- Shaft: 42 mm diameter, with one keyway 8 mm wide whose floor is 18 mm from the axis.
- Magnets: eight rows, each 32° wide, with an inner radius of 51.5 mm. They are glued on and must find their places without a jig.
- Torque to the shaft: 80 Nm peak, shared by a pile 76 mm long.
- Inertia: as low as the field allows. The field enters under each magnet, parts at its middle and leaves through the two neighbours.
- Balancing putty needs pockets near both ends of the pile.
- Speed: 3000 rpm.

These are the needs of one layer in the iron core of a servo motor's rotor. 912,000 layers go into a year's motors.

Stamped M400-50A in 0.5 mm suits 912,000 pieces a year; 152 of them make the 76 mm.

The outside is 103 mm, to match the magnets. Between two rows 13° stay free, 11.7 mm at that radius. A ridge 11.4 mm wide and 1 mm high fills this and places both magnets within about 0.15 mm.

Little field crosses the line under a magnet's middle, so eight 20 mm windows go there, on a 70 mm circle. Over the whole pile they take out 1.46 kg and about 19 kg cm², and they hold the balancing putty.

A tab 7.9 mm wide, part of the sheet, enters the shaft's keyway and saves a loose key. At 80 Nm it takes 4.1 kN over 76 mm of pile, about 23 MPa. The bore is 42.05 mm, so the sheets slide on.

The part in build123d (millimetres):

```python
"""Rotor lamination."""

from math import cos, radians, sin
from build123d import *

CORE_SEAT_D = 42
CORE_KEY_W, CORE_KEY_DEPTH = 8, 3
SHEET = 0.5
POLES = 8
CORE_D = 103
CORE_BORE_D = 42.05
RIDGE_W, RIDGE_H = 11.4, 1
WINDOW_D, WINDOW_CIRCLE_D = 20, 70  # under the middle of each pole, where the flux parts
CORE_TAB = (CORE_KEY_W - 0.1, CORE_SEAT_D / 2 - CORE_KEY_DEPTH + 0.2)  # width, and its tip's distance from the axis


def polar(r, angle):
    return r * cos(radians(angle)), r * sin(radians(angle))


WINDOWS = [polar(WINDOW_CIRCLE_D / 2, 360 * k / POLES) for k in range(POLES)]

with BuildPart() as lamination:
    with BuildSketch():
        Circle(CORE_D / 2)
        with PolarLocations(CORE_D / 2, POLES, 180 / POLES):  # ridges that place the magnets
            RectangleRounded(2 * RIDGE_H, RIDGE_W, 0.3)
        Circle(CORE_BORE_D / 2, mode=Mode.SUBTRACT)
        with Locations((0, CORE_TAB[1])):
            Rectangle(CORE_TAB[0], CORE_KEY_DEPTH + 1, align=(Align.CENTER, Align.MIN))
        with Locations(*WINDOWS):
            Circle(WINDOW_D / 2, mode=Mode.SUBTRACT)
    extrude(amount=SHEET)

result = lamination.part
```
